This is the upright vessel round the cooling coils of a rotary evaporator. It hangs by a side arm. Heights (mm) start where arm and vessel axes cross.

- Arm: to the right, 23° below level, toward the flask, ending 80 from the crossing in a 51 flange, 5 thick, on a 40 neck. A 22 mm vapour shaft enters through it to 26 from the crossing; condensate must not drip on it.
- Feed socket: opposite, 27° above level, joined at 76; 22 outside, 16 bore.
- Top: 80 mm glass dome, joined at 272 after the coils are in. Their tails reach 36.5 from the axis.
- Elbows, 14 outside, 10 bore, at 45 from the axis: height 259 straight back; 34, turned 35° from the flask; 30, turned 18° toward it. The lower two meet the tails.
- Bottom: S35/20 ball centred at -94, clamped from above; receiver 10 N.

Full vacuum, solvent vapour, 121 °C autoclave, leaning up to 19°. 300 a year.

Everything in this vessel should drain to the ball at the bottom, and nothing into the vapour shaft. It is borosilicate 3.3, worked in the flame and annealed, with the ball ground; that glass suits the solvents and the autoclave.

The body is an 80 mm tube with 2.5 mm of wall, where vacuum causes 0.1 x 40 / 2.5 = 1.6 MPa. Its 75 mm bore stays straight to the open top, so the coils slide in, tails and all. Below, it narrows in a funnel to a 20 mm outlet. The ball has a flat back for the clamp.

The arm slopes toward the shaft's seal, so condensate must be kept out of it. It therefore runs on inside the vessel as a collar with a slanted mouth: the upper edge reaches 28 mm further in than the lower one and roofs over the end of the shaft. The 34 mm bore leaves 6 mm round the shaft.

At the two coolant ports, 16 mm bosses reach 1 mm inside the wall to meet the tails.

The part in build123d (millimetres):

```python
"""Condenser jacket."""

from math import cos, hypot, radians, sin, sqrt, tan
from build123d import *

TILT = 23
GLASS_FLANGE_R = 25.5
GLASS_NECK_R = 20


def on(radius, angle, z=0):
    """The point of a circle about (0, z), so many degrees above its equator."""
    return radius * cos(radians(angle)), z + radius * sin(radians(angle))


BALL_R = 17.46
BALL_Z = -94
JACKET_R = 40
JACKET_WALL = 2.5
JACKET_TOP = 272
JACKET_BORE = JACKET_R - JACKET_WALL
JACKET = ([on(BALL_R, -50, BALL_Z), (sqrt(BALL_R**2 - 16), BALL_Z + 4, BALL_R, BALL_Z), (12, BALL_Z + 4, 1.5), (12, -60, 30), (JACKET_R, 2, 40), (JACKET_R, JACKET_TOP)],
          [(10, BALL_Z - 15), (10, -59, 32), (JACKET_BORE, 2.5, 38), (JACKET_BORE, JACKET_TOP + 1)])
COLLAR_AT, COLLAR_SLANT = 14, 35  # the vapour arm runs on inside as an overhanging collar, which sheds the condensate past shaft and seal
VAPOUR_ARM = ([(GLASS_NECK_R, -1), (GLASS_NECK_R, 75, 2.5), (GLASS_FLANGE_R, 75), (GLASS_FLANGE_R, 80)], [(17, -2), (17, 81)])
FEED_ANGLE = 27
FEED_MOUTH = 104
FEED_ARM = ([(16, -78), (16, -52, 10), (11, -33, 10), (11, -28)], [(13.5, -79), (13.5, -52.3, 8), (8, -32.5, 10), (8, -27)])
COIL_Z = 34
VACUUM_Z = 259
PORT_END = 45
ELBOW_ROOT = (7, 5)
INLET_TURN, OUTLET_TURN, TAIL_END = 35, -18, JACKET_BORE - 1  # the coils are finished with their tails, which are then ring-sealed to the wall from outside
PORT = ([(8, TAIL_END), (8, 41), (ELBOW_ROOT[0], PORT_END)], [(3, TAIL_END - 0.1), (3, 38.5), (5.5, 41, 2), (ELBOW_ROOT[1], PORT_END), (ELBOW_ROOT[1], PORT_END + 1)])


def arcs(points):
    """The profile with each rounded corner worked out as an arc."""
    out = []
    for i, p in enumerate(points):
        if len(p) != 3:
            out.append(p)
            continue
        corner = Vector(p[:2])
        a, b = [(Vector(q[:2]) - corner).normalized() for q in (points[i - 1], points[(i + 1) % len(points)])]
        half = radians(a.get_angle(b)) / 2
        start, end = corner + a * p[2] / tan(half), corner + b * p[2] / tan(half)
        mid = corner + (a + b).normalized() * p[2] * (1 / sin(half) - 1)
        out += [(start.X, start.Y), (end.X, end.Y, mid.X, mid.Y)]
    return out


def path(points, close=False):
    points = arcs(points)
    pairs = zip(points, points[1:] + [points[0][:2]] * close)
    return Wire([Edge.make_three_point_arc(a[:2], b[2:], b[:2]) if len(b) == 4 else Edge.make_line(a[:2], b) for a, b in pairs if hypot(a[0] - b[0], a[1] - b[1]) > 1e-6])


def outline(points):
    face = Face(path(points, close=True))
    return face if face.normal_at().Z > 0 else -face


def turned(section):
    with BuildPart() as body:
        with BuildSketch(Plane.XZ):
            add(section if isinstance(section, Face) else outline(section))
        revolve(axis=Axis.Z)
    return body.part


def solid(points):
    """A profile turned about z and filled to the axis."""
    return turned([(0, points[0][1]), *points, (0, points[-1][1])])


def bored(points, d):
    return turned([(d / 2, points[0][1]), *points, (d / 2, points[-1][1])])


def ring(bore, d, z0, z1):
    return bored([(d / 2, z0), (d / 2, z1)], bore)


def blown(*tubes):
    """Glass of several (place, profiles) that open into each other."""
    with BuildPart() as glass:
        for place, (outer, _) in tubes:
            add(place * solid(outer))
        for place, (_, inner) in tubes:
            add(place * solid(inner), mode=Mode.SUBTRACT)
    return glass.part


HERE = Location()
FEED = Rot(0, FEED_ANGLE - 90, 0) * Pos(0, 0, FEED_MOUTH)
REARWARD = Location(Plane((0, 0, 0), x_dir=(0, 0, -1), z_dir=(0, 1, 0)))
VAPOUR = Rot(0, 90 + TILT, 0)
PORTS = WATER_IN, WATER_OUT, VACUUM = [Pos(0, 0, z) * Rot(0, 0, a) * REARWARD for z, a in ((COIL_Z, INLET_TURN), (COIL_Z - 4, OUTLET_TURN), (VACUUM_Z, 0))]

ring_seals = [(VAPOUR, VAPOUR_ARM), *[(port, PORT) for port in PORTS]]
with BuildPart() as jacket:
    add(blown((HERE, JACKET), (FEED, FEED_ARM)))
    for place, (outer, inner) in ring_seals:
        add(place * solid(outer))
        add(place * solid(inner), mode=Mode.SUBTRACT)
    with BuildPart(mode=Mode.SUBTRACT):  # slanted mouth of the collar
        add(VAPOUR * ring(0, 2 * GLASS_NECK_R + 1, -2, 30))
        split(bisect_by=Plane(VAPOUR * Pos(0, 0, COLLAR_AT) * Rot(0, -COLLAR_SLANT, 0)), keep=Keep.BOTTOM)

result = jacket.part
```
